We need a rotating mount for a glass polarizer, 22 mm across and 2 mm thick, in the lamp of a plate microscope. It turns through 180 degrees at 90 degrees a second, driven with 0.2 N m at most, and leaves 20 mm clear for the light. One 6805 bearing, 25 x 37 x 7 mm, carries it; its lower face is the datum, and its outer ring sits in a fixed plate that ends 1 mm below. A toothed pulley with a 25 mm bore and an M3 set screw goes on from below and lies between 1.5 and 17.5 mm under the datum. Another pulley turns 20 mm under it. Above, a fixed lens mount leaves a recess of 30 mm diameter that ends 10 mm over the datum. The yearly need is 60.

With the pulley below the bearing and little height above it, the glass belongs at the very top, partly inside the bearing's own height. The hub is a tube 26 mm long, turned from 6061 bar in two chuckings and anodised black.

Its 28 mm rim, 1.5 mm thick, rests on the inner ring, and a pocket of 22.2 mm, 2 mm deep, sinks the glass flush with the rim's top. That lies 8.5 mm above the datum, 1.5 under the end of the recess. A ledge 1.1 mm wide carries the glass, which is glued, and the 20 mm bore below it leaves the light free.

The bearing seat is 0.006 mm over 25 for a light press. Below it the tube is 0.02 mm under size, so bearing and pulley both slide up from that end, and the set screw bears on a 2.5 mm wall. The tube ends level with the pulley.

The model, in CadQuery:

```python
"""Polarizer hub."""

import cadquery as cq

BREAK = 0.5  # lead-ins and broken edges
DECK_TOP = 116
THIN_BEARING = (25, 37, 7)
SHAFT_PRESS = 0.006
SLIP = 0.02
PULLEY_L = 16
PULLEY_MID = 11.5
GLASS_T = 2
BRACKET = 8  # thickness of the fixed plate that holds the bearing
HUB_BORE, HUB_RIM, HUB_RIM_H, POLARIZER_D = 20, 28, 1.5, 22
POLARIZER_POST = 50
POLARIZER_BELT_Z = 154
POLARIZER_PLATE_Z = DECK_TOP + POLARIZER_POST
POLARIZER_Z = POLARIZER_PLATE_Z + BRACKET - THIN_BEARING[2]


def turned(*outline):
    """A turned piece, its half section through points (diameter, z)."""
    return (
        cq.Workplane("XZ")
        .polyline([(d / 2, z) for d, z in outline])
        .close()
        .revolve(360, (0, 0, 0), (0, 1, 0))
    )


inside, _, width = THIN_BEARING
low, top = POLARIZER_BELT_Z + PULLEY_MID - PULLEY_L - POLARIZER_Z, width + HUB_RIM_H
hub = turned(
    (HUB_BORE, low),
    (inside - 2 * BREAK, low),
    (inside - SLIP, low + BREAK),
    (inside - SLIP, -BREAK),
    (inside + SHAFT_PRESS, 0),
    (inside + SHAFT_PRESS, width),
    (HUB_RIM, width),
    (HUB_RIM, top),
    (POLARIZER_D + 0.2 + 2 * BREAK, top),
    (POLARIZER_D + 0.2, top - BREAK),
    (POLARIZER_D + 0.2, top - GLASS_T),
    (HUB_BORE, top - GLASS_T),
)

result = hub
```
